- The outermost skin of a 2.2 kg e-bike battery. It keeps out dust, takes the rubbing of a padded bag and is what people grip to lift the pack out.
- Datum: centre of the pack. Under this skin the body is 89.2 mm wide, 72.6 mm deep and 216.1 mm high, with edges rounded to 2.3 mm.
- An inner film already covers the front, back, top and base. On each narrow side it leaves an opening of 53 x 196.5 mm, which this skin must close.
- Leads come out of the top, 11 mm right of centre and 10.5 mm forward. A round silicone seal, 30 mm across, is laid there afterwards on the inner film and needs that film bare.
- The top may reach an estimated 66 °C.
- The bag's pocket is 100 x 85 mm and 250 mm high.
- Quantity: 30,000 a year.

The inner film leaves the narrow sides open, so this sleeve goes on from end to end and wraps all four upright faces. Its own openings fall on the top and base, which the inner film covers.

PVC shrink tube is bought on the roll, cut to length and shrunk in a heat tunnel, so the pack itself is the mould. A grade for 85 °C stands the estimated 66 °C.

The ends curl 10 mm over the top and base, which keeps the sleeve from slipping off. Another millimetre of curl would touch the seal: its front edge lies 10.5 + 15 = 25.5 mm from centre, and the sleeve's opening ends at 26.5 mm. The openings are 69.6 x 53 mm with 8 mm corners.

The wall is 0.2 mm. If the whole pack hung in the sleeve, 22 N on about 320 x 0.2 = 64 mm² would be 0.3 MPa, which is very little for PVC.

The part in FreeCAD (millimetres):

```python
"""Outer sleeve. Shrunk on along z: its ends curl over the top and the base."""

import FreeCAD as App
import Part
from FreeCAD import Vector

ROWS, COLUMNS, PITCH = 10, 4, 20.2
CELL_L = 65
POCKET_D = 18.6
HOLDER_WALL = 1.2
LIP = 1.5
HOLDER_W = (COLUMNS - 1) * PITCH + POCKET_D + 2 * HOLDER_WALL
HOLDER_H = (ROWS - 1) * PITCH + POCKET_D + 2 * HOLDER_WALL
PAPER, PAD, SIDE_FOAM, LAMINATE, TAPE, INNER_FILM, OUTER_FILM = 0.25, 1, 3, 0.5, 0.15, 0.15, 0.2
EDGE_R, CURL, CURL_R, BAY_H = 2.5, 10, 8, 11
W = HOLDER_W + 2 * (SIDE_FOAM + LAMINATE + TAPE + INNER_FILM + OUTER_FILM)
D = CELL_L + 2 * (PAPER + LIP + PAPER + PAD + LAMINATE + TAPE + INNER_FILM + OUTER_FILM)
H = PAD + HOLDER_H + BAY_H + 2 * (LAMINATE + INNER_FILM + OUTER_FILM)


def centred_box(w, d, h):
    return Part.makeBox(w, d, h, Vector(-w / 2, -d / 2, -h / 2))


def body(inset):
    block = centred_box(W - 2 * inset, D - 2 * inset, H - 2 * inset)
    return block.makeFillet(EDGE_R - inset, block.Edges)


sleeve = body(0).cut(body(OUTER_FILM))

opening = centred_box(W - 2 * CURL, D - 2 * CURL, 2 * H)
upright = [e for e in opening.Edges if e.BoundBox.ZLength > H]
opening = opening.makeFillet(CURL_R, upright)
sleeve = sleeve.cut(opening)

result = sleeve
Part.show(result)
```
